This is the hollow link between a heavy robot's elbow housing and its wrist reducer. Every kilogram here is lifted by two joints.

- Datum: the elbow housing's front face, 250 across, with a 190 H7 bore 8 deep and twelve M12 threads on a 222 circle, the first at 15°.
- The reducer's mounting face is 513 ahead. Its flange is 238 across and its 196 body reaches 33 back. It has twelve M10 threads on a 218 circle, the first at 15°, open from behind.
- Concentric drive shafts, 45 across, turn on the axis.
- Load: up to 14 kN m of bending at the elbow end in an emergency stop.
- A gauge pin of 7 mm must find a radial hole 15 behind the reducer's face, at 180°: on top of the level forearm, midway between two screws.
- Dedicated tooling at most €20,000. 300 a year.

Low mass, a hollow middle and two flanges call for a cast aluminium tube. At 300 a year with little tooling, that means a sand casting in A356, aged to T6 and turned on its seats.

The tube tapers from 192 to 168 outside, since bending falls toward the wrist. The wall is about 12. If all 14 kN m reached the narrowest section, 168 over 144, it would see 14,000,000 / 214,000 = 65 MPa. Aged to T6, the casting yields at about 165, 2.5 times as much.

The rear flange is 25 thick, with a 190 spigot 6 long that stays clear of the bore's floor. The front head is 48 thick, because it must surround the reducer's body, and its pocket is 2 deeper than that body. Its screws pass through it from behind.

Beside both screw circles the tube is kept to 196, so that heads and washers sit flat and a key can reach them. The 7 mm gauge hole is drilled in the head's rim.

The model, in CadQuery:

```python
"""Forearm."""

import cadquery as cq

FOREARM_L = 1200                    # A3 to the wrist centre
CLEARANCE = {10: 11, 12: 13.5}
LEAD = 0.6                          # lead-in chamfer
STOCK = 3
PILOT_PLAY = (0.08, 0.0003)         # off a milled or turned spigot: so much, and a share of its diameter
GAUGE_HOLE = (7, 10)                # H7, one in each link of a joint: the two pins of the mastering gauge enter only at A2 = -90, A3 = 90 and the others' 0


class A4:
    od = 238
    body = 196
    length = 75
    flange = (20, 42)
    case = dict(d=10, count=12, pcd=218, start=15)


class ELBOW:
    front = 300
    front_r = 125


class FOREARM:
    flange = 25
    spigot = (190, 6)
    screws = dict(d=12, count=12, pcd=222, start=15)
    od = (194, 168)
    wall = 12
    head = 48


class FORK:
    seat = -345


def spigot_d(d):
    """A spigot for a seat of this size."""
    return round(d - PILOT_PLAY[0] - PILOT_PLAY[1] * d, 2)


def bolt_holes(bolts, z, depth):
    """Clearance holes on a bolt circle, from z upward."""
    return (
        cq.Workplane("XY", origin=(0, 0, z))
        .polarArray(bolts["pcd"] / 2, bolts["start"], 360, bolts["count"])
        .circle(CLEARANCE[bolts["d"]] / 2)
        .extrude(depth)
    )


FOREARM_TUBE_L = FOREARM_L + FORK.seat - A4.flange[1] - ELBOW.front


def forearm_corners():
    """The half section of the forearm."""
    (spigot, high), (root, neck), wall, end = FOREARM.spigot, FOREARM.od, FOREARM.wall, FOREARM_TUBE_L
    flange, head, pilot = FOREARM.flange, end - FOREARM.head, end - (A4.length - A4.flange[1]) - 2
    rear_r, front_r, land, plug = ELBOW.front_r, A4.od / 2, A4.case["pcd"] / 2 - 11, spigot_d(spigot) / 2
    return [
        (root / 2 - wall, -high),
        (plug - LEAD, -high),
        (plug, LEAD - high),
        (plug, 0),
        (rear_r - LEAD, 0),
        (rear_r, LEAD),
        (rear_r, flange - LEAD),
        (rear_r - LEAD, flange),
        (land, flange),
        (land, flange + 7),
        (root / 2 - 1, flange + 14),
        (neck / 2, head - 40),
        (land - 4, head - 13),
        (land, head - 7),
        (land, head),
        (front_r - LEAD, head),
        (front_r, head + LEAD),
        (front_r, end - LEAD),
        (front_r - LEAD, end),
        (A4.body / 2 + LEAD, end),
        (A4.body / 2, end - LEAD),
        (A4.body / 2, pilot),
        (neck / 2 - wall, pilot),
        (neck / 2 - wall, head - 40),
        (root / 2 - wall, flange),
    ]


def make_forearm():
    gauge_d, gauge_deep = GAUGE_HOLE
    gauge_hole = (
        cq.Workplane("YZ", origin=(-A4.od / 2 - STOCK, 0, FOREARM_TUBE_L - 15))
        .circle(gauge_d / 2)
        .extrude(STOCK + gauge_deep)
    )
    return (
        cq.Workplane("XZ")
        .polyline(forearm_corners())
        .close()
        .revolve(360, (0, 0, 0), (0, 1, 0))
        .cut(bolt_holes(FOREARM.screws, 0, FOREARM.flange))
        .cut(bolt_holes(A4.case, FOREARM_TUBE_L - FOREARM.head, FOREARM.head))
        .cut(gauge_hole)
    )


result = make_forearm()
```
